Tip of the moving jaw on locking pliers: it tilts so that its face lies flat on the work.

- Datum: its pin; x to the tail, y up, mm, with the jaws shut.
- It hangs on a jaw tongue 6 thick by a 3 mm spring pin, 16 long, which must be tight in both.
- The tongue's top has two flats that meet above the pin: the front one 5.3 from the pin, falling 12° forward; the rear one 5.2 from it, falling 21° rearward.
- It must tilt 2° forward and 37° back, then stop on the tongue.
- Shut, its face meets the opposite jaw's, 16 wide, on a line 11.3 from the pin that rises 22.5° toward the tail. That face is about 24 long.
- Its rear side faces a hollow where pipe is gripped.
- Load: 2.9 kN square to the face.
- It must enter a 20 mm gap. Scale and filings about. 50,000 a year.

This small block takes the full 2.9 kN and must bite, so it is forged in 42CrMo4 and its teeth are hardened; then it is blackened. It is 16 mm wide, like the face it meets.

A 6.2 mm slot makes a fork over the tongue, with 4.9 mm of metal each side. The slot's floor lies 5.7 mm from the pin and is tilted 13°, so it lands on the tongue's front flat at one end of the swing and on the rear flat at the other. No separate stop is needed. Between the ends the pin carries the load.

The face has teeth 0.5 mm deep at 1.5 mm pitch, fine enough for flat work. The rear side has seven more, to help grip pipe. Both rows run straight across for broaching. The outline is three-cornered, with a slim nose, drafted sides and rounded edges.

The part in CadQuery (millimetres):

```python
"""Swivel pad."""

import cadquery as cq

DRAFT = 5
TIP_W = 16
TONGUE_T = 6
PAD = [(-18.8, 6.3, 1.6), (-8, -2.3, 20), (1.5, -8.5, 5.5), (8.4, 2.5, 5), (7.9, 17.3, 3)]
PAD_SLOT_W, PAD_FLOOR, PAD_FLOOR_TILT = TONGUE_T + 0.2, 5.7, 13  # the floor stops the pad both ways
FACE_OFF, FACE_TILT, FACE_HALF = 11.3, 22.5, 12  # where the flat faces meet, from the pad's pin
FACE_TEETH = 16
FINE_DEPTH = 0.5
TOOTH_LAND = 0.3
BACK_TEETH, BACK_COUNT = [(6.3, 13.3), (7.1, 8), (7.1, 1.5)], 7
PAD_PIN_D = 3


def outline(corners):
    points = [(x, y) for x, y, _ in corners]
    shape = cq.Sketch().polygon([*points, points[0]])
    for x, y, radius in corners:
        shape = shape.vertices(cq.selectors.NearestToPointSelector((x, y, 0))).fillet(radius).reset()
    return shape


def forged(shape, thickness, edge):
    """One level of a forging: drafted both ways from the parting plane, its edges rounded."""
    return (
        cq.Workplane("XY")
        .placeSketch(shape)
        .extrude(thickness / 2, taper=DRAFT)
        .faces(">Z")
        .edges()
        .fillet(edge)
        .mirror("XY", union=True)
    )


def teeth(line, count, depth):
    """Corners of a row of teeth whose tips lie on the line; the roots lie depth to its left."""
    land = TOOTH_LAND / 2 / line.Length()
    row = [(k / count / 2 + side * land, depth * (k % 2)) for k in range(2 * count + 1) for side in (-1, 1)][1:-1]
    points = []
    for t, deep in row:
        tip, along = line.positionAt(t), line.tangentAt(t)
        points.append((tip.x - along.y * deep, tip.y + along.x * deep))
    return points


def flat_face():
    """The line on which the two flat gripping faces meet."""
    plane = cq.Plane.XY().rotated((0, 0, FACE_TILT))
    return cq.Edge.makeLine(*[plane.toWorldCoords((s, FACE_OFF)) for s in (-FACE_HALF, FACE_HALF)])


def arc(points):
    return cq.Edge.makeThreePointArc(*[cq.Vector(*p) for p in points])


PAD_BROACHES = ([*teeth(flat_face(), FACE_TEETH, -FINE_DEPTH), (10, 16), (10, 50), (-20, 50), (-20, 4)],
                [(5, 16), *teeth(arc(BACK_TEETH), BACK_COUNT, -FINE_DEPTH), (7.1, -2), (30, -2), (30, 16)])


pad = forged(outline(PAD), TIP_W, 0.8)
for profile in PAD_BROACHES:
    pad = pad.cut(cq.Workplane("XY").polyline(profile).close().extrude(TIP_W, both=True))
pad = pad.cut(cq.Workplane("XY").circle(PAD_PIN_D / 2).extrude(TIP_W, both=True))

slot = (
    cq.Workplane("XY")
    .box(3 * TIP_W, TIP_W, PAD_SLOT_W)
    .translate((0, PAD_FLOOR - TIP_W / 2, 0))
    .rotate((0, 0, 0), (0, 0, 1), PAD_FLOOR_TILT)
)

result = pad.cut(slot)
```
